Inside an automated assembly cell, a metal enclosure for 220 V controls stands on the machine's deck. This part closes its rear and both ends. Sizes run from the lower rear left outside corner.

- The enclosure is 600 mm wide, 250 deep and 580 high outside.
- A second sheet part closes floor, roof and front. It fits between the ends, 596 mm wide, and reaches from the rear wall's inner face to the front at 250. It is joined permanently.
- A mounting plate is joined to the inner faces of the ends, from 50 to 530 mm up. Its face stands 30 mm off the rear, and it carries about 7 kg of devices and wiring.
- A smaller enclosure of about 15 kg stands on the roof.
- Cables enter through the floor, and air and service access are at the front.
- Dry hall, some dust; the metal must be earthed.
- 10 a year.

Three walls in one piece leave no seam at the rear corners, so I make this a plain channel: one laser-cut blank with two bends, outside 600 x 250 x 580 mm. Ten a year suits the laser and the brake, which need no tool of their own.

The material is 2 mm DC01. It welds easily to the other sheet and to the mounting plate, which also carries the earth through, and it is painted once the cabinet is welded. The load is small: 15 kg on the roof and 7 kg on the plate go into walls that are stiffened by their corners.

The inside bend radius is 2 mm, one thickness, so the other sheet needs only small notches at its corners. The ends stand 596 mm apart inside, which is that sheet's width, so the two channels locate each other for welding. Cables and air go through the neighbours, so this piece has no holes at all.

The model, in FreeCAD:

```python
"""Control cabinet back, drawn where it stands in the machine: the lower rear left outside corner is at (1420, 260, 540).

x runs from the rear to the front, y from left to right as seen from the front, and z up."""

import FreeCAD as App
import Part
from FreeCAD import Vector

BAR = 40
HALF = BAR / 2
SILL_Z = 500
DECK_T = 20
DECK_Z = SILL_Z + HALF + DECK_T
SHEET_T = 2
CABINETS = {
    "Control cabinet": ((1420, 1670), (260, 860), (DECK_Z, 1120), (450, 835), (
        (1030, ("Circuit breaker", "Circuit breaker", "Circuit breaker", "Contactor", "Contactor")),
        (855, ("Inverter", "Inverter", "Inverter", "Power supply", "Safety relay")),
        (690, ("PLC", "Terminal strip")))),
    "Feeder cabinet": ((1440, 1670), (425, 805), (1120, 1480), (455, 775), ((1345, ("Feeder controller", "Feeder controller")),)),
}


def rounded_box(x0, x1, y0, y1, z0, z1, radius):
    """A box with its two upright rear edges rounded."""
    box = Part.makeBox(x1 - x0, y1 - y0, z1 - z0, Vector(x0, y0, z0))
    edges = [e for e in box.Edges if e.BoundBox.ZLength > (z1 - z0) / 2 and abs(e.CenterOfMass.x - x0) < 0.01]
    return box.makeFillet(radius, edges)


name = "Control cabinet"

(x0, x1), (y0, y1), (z0, z1), *_ = CABINETS[name]

# the inside bend radius is one thickness
outside = rounded_box(x0, x1, y0, y1, z0, z1, 2 * SHEET_T)
inside = rounded_box(x0 + SHEET_T, x1, y0 + SHEET_T, y1 - SHEET_T, z0, z1, SHEET_T)

result = outside.cut(inside).removeSplitter()
Part.show(result)
```
